Design the moving plate of a book press. It presses books of up to 200 x 250 mm against a bed of 241 x 283 mm. Datum is its flat underside, centred on the screw.

The screw pushes through a bronze cup, 34 mm across and 10 mm high, with 7 kN in normal use and 20 kN at worst. A collar with a 10 mm long M36 x 1.5 spigot and a 56.5 mm flange closes the cup in. The flange seats 24 mm above the cup's underside. The collar's stop face is 4.5 mm above its seat and meets the frame 111.5 mm over the bed; I need at least 65 mm of opening.

The plate must not turn with the screw. Each frame leg has an upright rib for this, 10 mm wide, nose at x = ±116.5 mm, on a flat at x = ±124 mm. The ribs are rough castings, up to 1 mm out. 1,000 a year.

The plate is 225 x 280 mm, which covers the largest book with 11 mm or more to spare on every side, inside the 1 mm edge chamfer. Thickness follows the bending: 7 mm at the edge, 16 mm at the crown, then a 55 mm boss up to 37 mm. With the collar that leaves 111.5 - 41.5 = 70 mm of opening.

The socket is 34.5 mm across, and its floor lies 13 mm above the face, which puts the collar's seat at the required 24 mm. The top 14 mm is tapped M36 x 1.5, longer than the spigot.

A forked lug on each side reaches x = 121 mm, with a slot 12 mm wide in to x = 112 mm. It overlaps the rib by 4.5 mm, with 1 mm free on each flank and 3 mm to the flat, so a rough rib still passes.

Grey iron, sand cast face down, suits a plate that grows thicker towards the boss, where it is fed. Face, socket and slots are milled, and the casting is enamelled.

CAD program (CadQuery, mm):

```python
"""Platen."""

import math

import cadquery as cq

DRAFT = 2
SLOPE = math.tan(math.radians(DRAFT))
EDGE_BREAK = 1
STOCK = 3  # cast on where a face is machined
GUIDE_T = 10
PLATEN_W, PLATEN_L, PLATEN_R, EDGE_T, EDGE_R = 225, 280, 3, 7, 1.2
CROWN_W, CROWN_L, CROWN_Z = 100, 130, 16
BOSS_D, BOSS_Z, BOSS_BLEND = 55, 37, 10
FORK_X0, FORK_X1, FORK_W, FORK_H, FORK_BEVEL = 92, 121, 28, 11, 3.5
GUIDE_PLAY, NOTCH_X, NOTCH_R = 1, 112, 3.5
SOCKET_D, SOCKET_Z, SOCKET_TAP_L = 34.5, 13, 14  # holds the cup and its grease, and is tapped for the collar
SPIGOT_D = 36
as_cast = False

outline = (
    cq.Sketch()
    .rect(PLATEN_W + 2 * STOCK * SLOPE, PLATEN_L + 2 * STOCK * SLOPE)
    .vertices()
    .fillet(PLATEN_R)
)
part = (
    cq.Workplane("XY", origin=(0, 0, -STOCK))
    .placeSketch(outline)
    .extrude(EDGE_T + STOCK, taper=DRAFT)
)

crown = cq.Sketch().rect(CROWN_W, CROWN_L).vertices().fillet(PLATEN_R)
part = part.newObject(
    [part.faces(">Z").val(), crown.moved(cq.Location((0, 0, CROWN_Z)))]
).loft(ruled=True)
part = part.edges().filter(lambda e: abs(e.Center().z - EDGE_T) < 0.01).fillet(EDGE_R)

boss = (
    cq.Workplane("XY", origin=(0, 0, CROWN_Z))
    .circle(BOSS_D / 2)
    .extrude(BOSS_Z + STOCK - CROWN_Z, taper=DRAFT)
)
part = (
    part.union(boss)
    .edges("%CIRCLE")
    .filter(lambda e: abs(e.radius() - BOSS_D / 2) < 0.01)
    .fillet(BOSS_BLEND)
)

fork_l = FORK_X1 + STOCK - FORK_X0
fork = (
    cq.Workplane("XY", origin=(FORK_X1 + STOCK, 0, -STOCK))
    .ellipse(fork_l, FORK_W / 2)
    .workplane(offset=EDGE_T - 1 + STOCK)
    .ellipse(fork_l - 0.4, FORK_W / 2 - 0.4)
    .workplane(offset=FORK_H - (EDGE_T - 1))
    .ellipse(fork_l - FORK_BEVEL, FORK_W / 2 - FORK_BEVEL)
    .loft(ruled=True)
)
end_bottom = FORK_X1 + STOCK if as_cast else FORK_X1
end_top = end_bottom - (FORK_H + STOCK) * SLOPE if as_cast else FORK_X1
fork = fork.intersect(
    cq.Workplane("XZ")
    .polyline([(0, -STOCK), (end_bottom, -STOCK), (end_top, FORK_H), (0, FORK_H)])
    .close()
    .extrude(FORK_W, both=True)
)
part = part.union(fork).union(fork.mirror("YZ"))

if not as_cast:
    part = part.intersect(
        cq.Workplane("XY").box(2 * PLATEN_W, 2 * PLATEN_L, BOSS_Z, centered=(True, True, False))
    )
    notches = (
        cq.Workplane("XY")
        .rarray(2 * FORK_X1, 1, 2, 1)
        .rect(2 * (FORK_X1 - NOTCH_X), GUIDE_T + 2 * GUIDE_PLAY)
        .extrude(CROWN_Z)
        .edges("|Z")
        .fillet(NOTCH_R)
    )
    part = part.cut(notches).faces("<Z").edges().chamfer(EDGE_BREAK)
    part = (
        part.faces(">Z")
        .workplane(origin=(0, 0, BOSS_Z))
        .cboreHole(SOCKET_D, SPIGOT_D, SOCKET_TAP_L, BOSS_Z - SOCKET_Z)
    )

result = part
```
